A small quadrotor's folding arm ends in a stiff floor tile that carries the motor. The tile has one of these faces on each side of a 0.365 mm core of film and adhesive, which makes 80 faces a year. Take the point where the arm's hinges meet as datum, with x outwards: a hinge along x = 0, 15 mm long towards −y, folds up to 70°, and another along y = 0 carries a wall that is folded up 110° from flat, so that it leans over the tile at 70° to it. A motor mount grips the tile from x = 18.5 mm above and 20.5 mm below to its end at 29 mm, between y = −1.5 and −4.4 mm, and is glued there. The rotor pulls up with 0.25 N at x = 34.5 mm. Mass this far out slows the fold.

This face is a cantilever that should lose width as fast as its moment falls. I laser-cut it from 0.3 mm phenolic laminate.

It starts 0.5 mm from the cross hinge at the hinge's full width, then drops by x = 8 mm to a waist at y = −9, and tapers to y = −4.5 at the end, just wide enough for the mount's grip. At the waist the moment is 0.25 × 26.5 = 6.6 mN m on about 1.19 mm³, or 5.6 MPa. Along the rest of the taper it stays under 6 MPa. A 4 mm radius eases the waist.

The wall edge stops 0.9 mm from its hinge, which keeps the skins about 0.24 mm apart at 110°. The corner at the datum is cut back by 0.6 mm.

A 1.2 mm hole at (19, −3.2), at the inner end of the mount's grip, lets the glue key into the tile.

The part in CadQuery (millimetres):

```python
"""Outer floor skin."""

import cadquery as cq

SKIN = 0.3
WIDE_GAP, NARROW_GAP = 0.9, 0.5  # from a hinge line to the skins, which stay 0.25 apart in folds of 110 and 70 degrees
RELIEF = 0.6  # off the tiles' corners at the vertex
KEY_HOLE = 1.2  # keys the motor mount's glue
KNEE_W = 15
TIP_W = 4.5
KNEE_END = 3
WAIST = (8, 9)  # where the outer floor's taper starts: along, across
OUTER_L = 29
KNEE_R = 3
WAIST_R = 4
MOUNT_KEY_AT = (19, -3.2)


def near(point):
    return cq.selectors.NearestToPointSelector((*point, SKIN / 2))


waist = (WAIST[0], -WAIST[1])

result = (
    cq.Workplane("XY")
    .polyline([
        (NARROW_GAP, -WIDE_GAP),
        (NARROW_GAP, -KNEE_W),
        (KNEE_END, -KNEE_W),
        waist,
        (OUTER_L, -TIP_W),
        (OUTER_L, -WIDE_GAP),
    ])
    .close()
    .extrude(SKIN)
    .edges(near((NARROW_GAP, -WIDE_GAP)))
    .chamfer(RELIEF)
    .edges(near((KNEE_END, -KNEE_W)))
    .fillet(KNEE_R)
    .edges(near(waist))
    .fillet(WAIST_R)
    .cut(cq.Workplane("XY").moveTo(*MOUNT_KEY_AT).circle(KEY_HOLE / 2).extrude(SKIN))
)
```
